Between a servo motor's shaft and its encoder's spindle sits a cross-slide coupling; this is its middle piece. The two hubs are 22 mm across and face each other 4.9 mm apart. Each has two dogs, 3 mm high, from radius 5.3 mm to the rim, one 4 mm wide and the one opposite 3 mm wide; the second hub's dogs stand a quarter turn from the first's. The axes may lie 0.1 mm apart, the encoder asks up to 0.025 N m, and no backlash is allowed, warm or worn. The encoder must go back at the same angle after service, whichever way round the piece is put in. It runs at 3000 rpm at up to 100 °C, greased, and 20,000 are needed a year.

A plain slot would need clearance, and clearance is backlash. Here each notch has one fixed flank and one sprung jaw, 0.12 mm tight on the dog.

The jaw is a 1 mm beam, about 5.9 mm long and 4 mm high, freed by a slit behind it. In PPS-GF40 (about 14 GPa) it presses with 3 × 14,000 × 0.33 × 0.12/5.9³ = 8 N. Two jaws at about 10.4 mm radius hold 0.17 N m, well above 0.025. PPS keeps its spring in the heat.

The notches are as unequal as the dogs, so a hub cannot go in half a turn off. One pair has its floors towards one face, the other pair towards the other face. Each face thus takes only one hub, and either face may go first.

The disc is 4 mm thick and has 0.45 mm of room to each hub. The tool parts in its middle plane.

The model, in CadQuery:

```python
"""Coupling slider. The middle of the cross-slide coupling. Each face takes one hub; either may go first, and the encoder keeps its angle to the shaft."""

import cadquery as cq

LEAD = 0.5  # lead-in chamfers
HUB_D = 22
DOG_H = 3
DOG_WIDTHS = (4, 3)  # unequal: with the floors of the slider's notches they let the coupling close one way only
SLIDER_L, SLIDER_CORE_R, JAW_T, JAW_RELIEF, JAW_SLIT, JAW_TIP_R = 4, 4.5, 1, 0.25, 1, 9.8
JAW_GRIP = 0.12  # each jaw presses its dog on the fixed flank with 8 N: no backlash up to 0.17 N m, and the encoder asks 0.025


def dog_notch(way, width):
    """What the slider leaves free for one dog: a notch with a fixed flank and half a floor at +Y, and a slit behind the jaw at -Y. The dog comes from -Z, over a lead-in on both flanks."""
    top, fixed, tip, jaw = SLIDER_L / 2, width / 2, JAW_GRIP - width / 2, -width / 2 - JAW_RELIEF
    mouth, floor = 0.8 - top, DOG_H - top
    corners = [(0, top), (jaw, top), (tip, floor), (tip, mouth), (jaw, -top), (fixed + LEAD, -top), (fixed, mouth), (fixed, floor), (0, floor)]
    notch = (
        cq.Workplane("YZ", origin=(way * SLIDER_CORE_R, 0, 0))
        .polyline(corners)
        .close()
        .extrude(way * HUB_D / 2)
    )
    relief = (
        cq.Workplane("XY", origin=(way * (SLIDER_CORE_R + JAW_TIP_R) / 2, jaw / 2, 0))
        .box(JAW_TIP_R - SLIDER_CORE_R, -jaw, SLIDER_L)
        .edges("|Z")
        .fillet(0.35)
    )
    slit = (
        cq.Workplane("XY", origin=(way * (SLIDER_CORE_R + HUB_D / 4), jaw - JAW_T - JAW_SLIT / 2, 0))
        .slot2D(HUB_D / 2, JAW_SLIT)
        .extrude(top, both=True)
    )
    return notch.union(relief).union(slit)


slider = cq.Workplane("XY").circle(HUB_D / 2).extrude(SLIDER_L / 2, both=True)
for way, width in zip((1, -1), DOG_WIDTHS):
    notch = dog_notch(way, width)
    slider = slider.cut(notch).cut(
        notch.rotate((0, 0, 0), (1, 0, 0), 180).rotate((0, 0, 0), (0, 0, 1), 90)
    )

result = slider
```
